Inside a robot's plastic head this part carries everything and ties it to a steel mast. From the face's middle, x runs across, v up and d rearward, in mm. The front shell's bosses end at d = 16, at (±122, ±34); the rear shell's posts at d = 18, at (±88, ±44). A display's plug reaches d = 20 near v = -7. A camera with screws 50 apart backs onto a plane through v = -112, d = 33.5, and looks 60 degrees down from the face's axis. A keyed 16 mm stop button stands upright at d = 44.5, its dish resting at v = 113.5. M5 nuts in the mast lie at x = ±26, v = -141, d = 61, on a face leaning 5 degrees to ours; a brace from the mast's top meets (±26, 46), and its own bolts in the mast, at (±26, 22), are driven from the front. Loads are 200 N down on the button, or 100 N rearward on one boss; 500 a year.

The interfaces lie in four planes, all square to one side view. A single strip with three bends reaches them all, so I cut it from 2 mm S235, fold it and zinc plate it. Each hole sits in its own flat.

- The upper flange carries the button. It is 66 mm wide, and 200 N at 26.5 mm from the main plate gives 120 MPa at the bend. Its hole has a notch for the button's key, which takes the twist of release.
- The main plate lies between the two shells, from d = 16 to 18, and spreads to 256 mm for their bosses. A window of 70 x 60 mm lets the display's plug through, and a hex key to the brace's bolts in the mast. A push on one boss bends the plate at the window's edge: 100 N × 87 mm over 117 mm of remaining height gives about 110 MPa.
- Below, a sloping web holds the camera, and a last tab lies flat on the mast's nuts.

Four clinch nuts take the rear shell's screws.

The part in CadQuery (millimetres):

```python
"""Head frame, from the face's middle: x across, y up the face (v), z toward the front, so that z = -d."""

import cadquery as cq

BRACKET_T = 2
BOX_Z = 226
FLOOR_T = 4
FLOOR_TOP = BOX_Z + FLOOR_T
MAST_Y = -199
MAST_LEAN = 5
FOOT_T = 4
FACE_AT, FACE_TILT = (0, -161.5, 1230.5), 10
LENS_HALF = 131.5
LENS_T = 2
HEAD_WALL = 2.5
CHIN_V = -128.5
CHIN_DEPTH = 24
CHIN_DOWN = 60
STOP_DEPTH, STOP_TOP = 44.5, 142
WELL_WALL = 1.5
DISPLAY = (228, 143, 4.5)
DISPLAY_V = 2
PAD_GAP = 7
HEAD_BOSSES = [(sx * 122, sy * 34) for sy in (-1, 1) for sx in (-1, 1)]
HEAD_POSTS = [(sx * 88, sy * 44) for sy in (-1, 1) for sx in (-1, 1)]
HEAD_BOLTS = [(-26, 850), (26, 850)]
STAY_W = 70
STAY_SCREWS = [(-26, 46), (26, 46)]
CHIN_CAMERA_PITCH = 50
CHIN_CAMERA_BACK = 19
CLEAR = {3: 3.4, 4: 4.5, 5: 5.5, 6: 6.6}  # ISO 273, medium
CLINCH = {3: (4.2, 6.3, 1.5), 4: (5.4, 7.9, 2), 6: (8.7, 11, 4)}  # self-clinching nuts: hole, body and its height
NUT_HEAD = {4: 0.5, 5: 0.6, 6: 0.6}  # how far a rivet nut holds its piece off the mast
MAST = cq.Location((0, MAST_Y, FLOOR_TOP + FOOT_T), (90 - MAST_LEAN, 0, 0))
FACE = cq.Location(FACE_AT, (90 - FACE_TILT, 0, 0))
MAST_IN_FACE = FACE.inverse * MAST
CHIN = cq.Location((0, CHIN_V, -CHIN_DEPTH), (CHIN_DOWN, 0, 0))
STOP = cq.Location((0, STOP_TOP, -STOP_DEPTH), (-90, 0, 0))
FACE_FLOOR = LENS_T + HEAD_WALL
FRAME_DEPTH = FACE_FLOOR + DISPLAY[2] + PAD_GAP


def rounded(corners):
    """A polygon of (x, y) or (x, y, radius) corners."""
    points = [c[:2] for c in corners]
    sketch = cq.Sketch().polygon(points + points[:1])
    for x, y, radius in (c for c in corners if len(c) == 3 and c[2]):
        sketch = sketch.reset().vertices(cq.selectors.NearestToPointSelector((x, y, 0))).fillet(radius)
    return sketch.reset()


def both_sides(half):
    """The corners of the right half, followed by their mirror images."""
    return half + [(-c[0], *c[1:]) for c in reversed(half)]


def folded(path, t, r=None):
    """Section of sheet that lies to the left of the path, bent at its corners to the inside radius r."""
    r, path = r or t, [cq.Vector(*p) for p in path]
    ways = [(b - a).normalized() for a, b in zip(path, path[1:])]
    right, left = [], []
    for p, a, b in zip(path, [ways[0], *ways], [*ways, ways[-1]]):
        turn, q = a.cross(b).z, p + cq.Vector(-a.y - b.y, a.x + b.x) * (t / (1 + a.dot(b)))
        radii = (0, 0) if abs(turn) < 1e-6 else (r + t, r) if turn > 0 else (r, r + t)
        right.append((p.x, p.y, radii[0]))
        left.append((q.x, q.y, radii[1]))
    return rounded(right + left[::-1])


def holes(points, d, plane, depth):
    """Cutters for holes at points of the plane, so deep below it."""
    return cq.Workplane(plane).pushPoints(points).circle(d / 2).extrude(-depth)


def keyed_hole(plane, t):
    """For the stop button's neck and its key, through a wall that lies under the plane."""
    key = STOP_D / 2 + STOP_KEY[0] + 0.3
    return (
        cq.Workplane(plane)
        .circle(STOP_D / 2 + 0.1)
        .extrude(-t)
        .union(cq.Workplane(plane).center(key / 2, 0).rect(key, STOP_KEY[1] + 0.4).extrude(-t))
    )


STOP_D = 16
STOP_RISE = 27
STOP_KEY = (1, 1.6)

t, web = BRACKET_T, cq.Plane(CHIN * cq.Location((0, 0, -CHIN_CAMERA_BACK)))
tab = cq.Plane(MAST_IN_FACE * cq.Location((0, 0, NUT_HEAD[5] + t)))
plate = cq.Plane(origin=(0, 0, -FRAME_DEPTH), xDir=(1, 0, 0), normal=(0, 0, 1))
knee = web.toWorldCoords((0, (-FRAME_DEPTH - web.origin.z) / web.yDir.z))
heel = web.toWorldCoords((0, (tab.origin - web.origin).dot(tab.zDir) / web.yDir.dot(tab.zDir)))
toe = tab.toWorldCoords((0, HEAD_BOLTS[0][1] - 9))
top = STOP_TOP - STOP_RISE - WELL_WALL
neck = keyed_hole(cq.Plane(STOP * cq.Location((0, 0, top - STOP_TOP))), t)

section = folded([(top, -STOP_DEPTH - 15), (top, -FRAME_DEPTH), *[(p.y, p.z) for p in (knee, heel, toe)]], t)
outline = rounded(both_sides([(34, -180), (34, -88, 6), (62, -62, 10), (128, -50, 6), (128, 50, 6), (62, 62, 10), (33, 92, 6), (33, top + 5)]))
# for the display's plug, and for a key to the brace's bolts in the mast
window = cq.Workplane(plate).center(0, DISPLAY_V).rect(STAY_W, 60).extrude(-t).edges("|Z").fillet(8)

frame = (
    cq.Workplane("YZ", origin=(-LENS_HALF, 0, 0))
    .placeSketch(section)
    .extrude(2 * LENS_HALF)
    .intersect(cq.Workplane("XY").placeSketch(outline).extrude(-100))
    .cut(window)
    .cut(holes(HEAD_BOSSES, 3.8, plate, t))
    .cut(holes(HEAD_POSTS, CLINCH[4][0], plate, t))
    .cut(holes(STAY_SCREWS, CLEAR[4], plate, t))
    .cut(holes([(s * CHIN_CAMERA_PITCH / 2, 0) for s in (-1, 1)], CLEAR[3], web, t))
    .cut(holes([(0, 0)], 12, web, t))
    .cut(holes(HEAD_BOLTS, CLEAR[5], tab, t))
    .cut(neck)
)

result = frame
```
